Fixed upper bobbin of a rope brake, for rope of 9 to 13 mm. Datum: bobbin centre on the frame plate's front face; x right, y up, z front.

- The rope runs over its top and should find as much friction there as possible.
- The frame plate is 31 mm wide, centred on x = 0. One M8 bolt passes at (-5.3, 8.5), its nut tightened on the front. The bobbin must not turn.
- A braking nose of 5 mm radius pinches the rope from below. It starts centred at (-18, -30.5) and swings 40 degrees clockwise about (0, -43). The start must admit 13 mm rope; the end must leave 2 to 3 mm.
- A steel wear insert, 10.04 mm across with 9 mm seated, faces the nose and stands out by 0.7 mm.
- A cover plate passes at z = 16.9.
- Pinch force up to 6 kN; heat, grit and water.
- 20,000 a year.

Rope friction heats this piece, so it is solid 6061-T6 aluminium, which conducts heat well. It is turned from bar, then milled and drilled.

At 41.5 mm across and 16 mm high it clears the cover plate by 0.9 mm. The groove is 7.5 mm wide and 4.5 mm deep, narrower than the thinnest rope, so the rope wedges in it and grips. Its lips are rounded by 0.7 mm.

A single bolt can't stop the bobbin from turning. A slot 31.3 mm wide and 2 mm deep in the back fits over the plate's edges and does so.

Below, a flat 14.4 mm from the centre, slanted by 9 degrees, faces the nose. With the insert 0.7 mm proud, the gap at the end of the swing is 2.4 mm. A second flat leads the rope in, blended with a 10 mm radius. The insert's seat is reamed to 10.0 mm for a press fit, and its drilled end stays about 6 mm clear of the bolt hole.

The model, in OpenSCAD:

```openscad
// Bobbin. Upper bobbin: rope groove, anvil and lead-in flats, key slot and the wear bar's seat.

$fn = 96;

UPPER_BOLT = [-5.3, 51.5];
PLATE_W = 31;
BOLT_HOLE = 8.2;
BOBBIN_Y = 43;
BOBBIN_D = 41.5;
BOBBIN_H = 16;
BOBBIN_EDGE = 0.4;
GROOVE_Z = 9;  // narrower than the rope, which wedges in it for friction
GROOVE_W = 7.5;
GROOVE_DEPTH = 4.5;
GROOVE_LIP = 0.7;
KEY_W = PLATE_W + 0.3;  // slot over the plate's edges
KEY_DEPTH = 2;
ANVIL = 14.4;  // distance from the bobbin's middle, slant
ANVIL_ANGLE = -9;
LEAD = 15.9;  // the flat that leads the rope in
LEAD_ANGLE = 21;
ANVIL_BLEND = 10;
BAR_D = 10;
BAR_L = 9;
BAR_X = -5;
BAR_TAPER = 0.4;
DRILL_POINT = 118;
BAR_SEAT = BAR_L - BAR_TAPER / tan(DRILL_POINT / 2);

r = BOBBIN_D / 2;
groove_x = r - GROOVE_DEPTH + GROOVE_W / 2;  // centre of the groove's round bottom
groove_low = GROOVE_Z - GROOVE_W / 2;
groove_high = GROOVE_Z + GROOVE_W / 2;

eps = 0.01;

function arc(centre, radius, start, end, steps) = [
    for (i = [0 : steps])
        let (a = start + (end - start) * i / steps)
        centre + radius * [cos(a), sin(a)]
];

module bobbin() {
    rotate_extrude($fn = 144)
        polygon(concat(
            [
                [0, -KEY_DEPTH],
                [r - BOBBIN_EDGE, -KEY_DEPTH],
                [r, -KEY_DEPTH + BOBBIN_EDGE]
            ],
            arc([r - GROOVE_LIP, groove_low - GROOVE_LIP], GROOVE_LIP, 0, 90, 8),
            arc([groove_x, GROOVE_Z], GROOVE_W / 2, 270, 90, 32),
            arc([r - GROOVE_LIP, groove_high + GROOVE_LIP], GROOVE_LIP, 270, 360, 8),
            [
                [r, BOBBIN_H - BOBBIN_EDGE],
                [r - BOBBIN_EDGE, BOBBIN_H],
                [0, BOBBIN_H]
            ]
        ));
}

module flats() {
    linear_extrude(height = 4 * BOBBIN_H, center = true)
        offset(r = ANVIL_BLEND)
            offset(delta = -ANVIL_BLEND)
                difference() {
                    square(2 * BOBBIN_D, center = true);
                    for (flat = [[ANVIL, ANVIL_ANGLE], [LEAD, LEAD_ANGLE]])
                        rotate(flat[1])
                            translate([0, -flat[0] - BOBBIN_D])
                                square([4 * BOBBIN_D, 2 * BOBBIN_D], center = true);
                }
}

module key() {
    translate([-KEY_W / 2, -BOBBIN_D, -KEY_DEPTH - eps])
        cube([KEY_W, 2 * BOBBIN_D, KEY_DEPTH + eps]);
}

module bolt_hole() {
    translate([UPPER_BOLT[0], UPPER_BOLT[1] - BOBBIN_Y, -KEY_DEPTH])
        cylinder(d = BOLT_HOLE, h = BOBBIN_H + KEY_DEPTH + eps);
}

module bar_seat() {
    rotate(ANVIL_ANGLE)
        translate([BAR_X, -ANVIL, GROOVE_Z])
            rotate([-90, 0, 0])
                rotate_extrude()
                    polygon([
                        [0, -eps],
                        [BAR_D / 2, -eps],
                        [BAR_D / 2, BAR_SEAT],
                        [0, BAR_SEAT + BAR_D / 2 / tan(DRILL_POINT / 2)]
                    ]);
}

difference() {
    intersection() {
        bobbin();
        flats();
    }
    key();
    bolt_hole();
    bar_seat();
}
```
